The back of a pump cabinet is closed by a removable panel, 200 a year, which also lets out 0.11 m³/s of warm air from the motors. From the near rear corner and the ground, the posts' landing faces lie 25 in from the rear plane, between 30 and 56 from each side, with M6 nuts 47 from each side at heights 230, 560, 1110 and 1870; the opening runs from 135 to 1948, between a plinth flush with the rear plane and a top rail whose face is 22 in; a beam behind that rail, 25 in, reaches down to 1900. Valve levers inside come within 8 of the rear plane, nothing may stand out beyond that plane, and no opening may admit a 12 mm finger.

A flat sheet on the landing faces would hit the valve levers, so the panel is hat-shaped: its edges lie on the posts, 25 in, and its middle stands out flush with the rear plane. That leaves 6 to the levers and sinks the screw heads out of the way.

It is 2 mm steel, laser-cut, folded five times and powder-coated. The folds stiffen the long sides, so no ribs are needed. At 1809 high it has 2 of play at top and bottom. Eight 6.6 holes take the M6 screws.

The air leaves through 176 slots of 95 × 8, in four columns. Together they are 0.134 m², so the air moves at 0.8 m/s. At 8 high they keep a finger out. Webs of 8 between rows and 15 between columns hold the sheet together.

The fifth fold keeps a finger out at the top. With four, the hat would be open at its upper end, which would leave a gap of 20 between its middle and the top rail, 840 long, and a 12 mm finger would reach down through it into the cabinet. So the middle has a flange along its top edge, turned in under the rail to 23 from the rear plane, which leaves 2 to the rail and 2 to the beam. The flange ends 3 short of the hat's sides, and a relief of 5 at each corner lets the folds meet without tearing.

The model, in FreeCAD:

```python
"""Rear panel."""

import FreeCAD as App
import Part
from FreeCAD import Vector

WIDTH = 960
PLINTH_Z = 70
PLINTH_H = 65
BASE_Z = PLINTH_Z + PLINTH_H
POST_W = 30
JAMB_X = 25
JAMB_Y = 56
JAMB_SCREW_Y = 47
TOP_RAIL_Z = 1948
PANEL_T, PANEL_SCREW_Z = 2, (230, 560, 1110, 1870)
CLEAR6 = 6.6
Z = Vector(0, 0, 1)


def folded(points, t, span):
    """Sheet folded square along an axis; points trace one face, and the metal lies to their left."""
    points = [Vector(x, y, 0) for x, y in points]
    left = [Z.cross(b - a).normalize() for a, b in zip(points, points[1:])]
    other = [p + (a + b) * t for p, a, b in zip(points, [Vector()] + left, left + [Vector()])]
    outer = [a.cross(b).z > 0 for a, b in zip(left, left[1:])]
    low, high = span
    outline = [Vector(p.x, p.y, low) for p in points + other[::-1]]
    sheet = Part.Face(Part.makePolygon(outline + outline[:1])).extrude(Z * (high - low))
    for a, b, o in zip(points[1:], other[1:], outer):
        for corner, radius in ((a, 2 * t if o else t), (b, t if o else 2 * t)):
            middle = Vector(corner.x, corner.y, (low + high) / 2)
            edge = min(sheet.Edges, key=lambda e: e.CenterOfMass.distanceToPoint(middle))
            sheet = sheet.makeFillet(radius, [edge])
    return sheet


a, b, c, d = POST_W + 2, JAMB_Y + 4, WIDTH - JAMB_Y - 4, WIDTH - POST_W - 2
panel = folded(
    [(JAMB_X, a), (JAMB_X, b), (PANEL_T, b), (PANEL_T, c), (JAMB_X, c), (JAMB_X, d)],
    PANEL_T,
    (BASE_Z + 2, TOP_RAIL_Z - 2),
)

# a flange turns in under the top rail, to keep fingers out; the trim also relieves its corners
top, relief = TOP_RAIL_Z - 2, 2.5 * PANEL_T
trim = Part.makeBox(2 * relief, WIDTH, 2 * relief, Vector(-relief, 0, top - relief))
flange = folded(
    [(PANEL_T, top - relief), (PANEL_T, top - PANEL_T), (JAMB_X - 2, top - PANEL_T)],
    PANEL_T,
    (3 - c, -b - 3),
)
flange.rotate(Vector(0, 0, 0), Vector(1, 0, 0), 90)  # from along z to along y
panel = panel.cut(trim).fuse(flange).removeSplitter()

screws = [
    Part.makeCylinder(CLEAR6 / 2, 16, Vector(JAMB_X - 8, y, z), Vector(1, 0, 0))
    for y in (JAMB_SCREW_Y, WIDTH - JAMB_SCREW_Y)
    for z in PANEL_SCREW_Z
]

# the motors' air leaves here
vents = [
    Part.makeBox(10, 95, 8, Vector(-5, 640 + (i - 1.5) * 110 - 95 / 2, 620 + (j - 21.5) * 16 - 4))
    for i in range(4)
    for j in range(44)
]

result = panel.cut(screws + vents)
Part.show(result)
```
